A robot's wheel hangs on a fixed 20 mm axle that lies in the bore of an aluminium beam, and something must press it down and keep it from turning. Take the axle's centre as datum. The axle has an upward flat 8.5 mm above it, 10.5 mm wide and 40.4 mm long. The beam's top is 8 mm above the centre and 63.5 mm wide, and it ends 22 mm outboard of the flat's middle. Four 9 mm holes rise through the beam, 19 mm either side of the axle and 8 mm either side of the flat's middle. The motor's torque peaks at 25 N m. A mechanic under the robot, with the body shut, must be able to release the axle. It sits in a dry space; 240 are needed a year.

Only the underside can be reached, so the clamp is itself the nut: a plate with four M8 threads, drawn down by screws from below. Slackened and pushed up, the screws lift it off the flat.

Each screw at 6 N m pulls about 6 / (0.2 × 0.008) = 3.75 kN, 15 kN in all. To turn, the axle must tip on the edge of its flat, 5.2 mm off centre. That takes 15 × 5.2 = 78 N m, three times the peak.

The pull bends the plate over the axle: 7.5 kN × 16.4 mm = 123 N m. On a section 40 × 9.53 mm that is 203 MPa, which leaves little margin in S235, so I use S355. The thickness also gives the M8 threads their length.

The plate is 63.5 × 40 mm, as wide as the beam, and rests on the flat with 0.5 mm of air above the beam. It is laser-cut, drilled and tapped in a jig, and zinc-plated.

CAD program (FreeCAD, mm):

```python
"""Axle clamp. z = 0 is its underside, which rests on the flat 8.5 mm above the axle's centre; y runs along the axle from the flat's middle."""

import FreeCAD as App
import Part
from FreeCAD import Vector

BOTH = (-1, 1)


def corners(dx, dy, x=0, y=0):
    return [(x + i * dx, y + j * dy) for i in BOTH for j in BOTH]


AXLE_BEAM_W = 63.5
CLAMP_L = 40
CLAMP_T = 9.53
CLAMP_SCREWS = corners(19, 8)

clamp = Part.makeBox(AXLE_BEAM_W, CLAMP_L, CLAMP_T, Vector(-AXLE_BEAM_W / 2, -CLAMP_L / 2, 0))
clamp = clamp.makeFillet(3, [e for e in clamp.Edges if e.BoundBox.ZLength > CLAMP_T / 2])

CLAMP_HOLES = [Part.makeCylinder(8 / 2, CLAMP_T + 2, Vector(x, y, -1)) for x, y in CLAMP_SCREWS]
clamp = clamp.cut(CLAMP_HOLES)

result = clamp
Part.show(result)
```
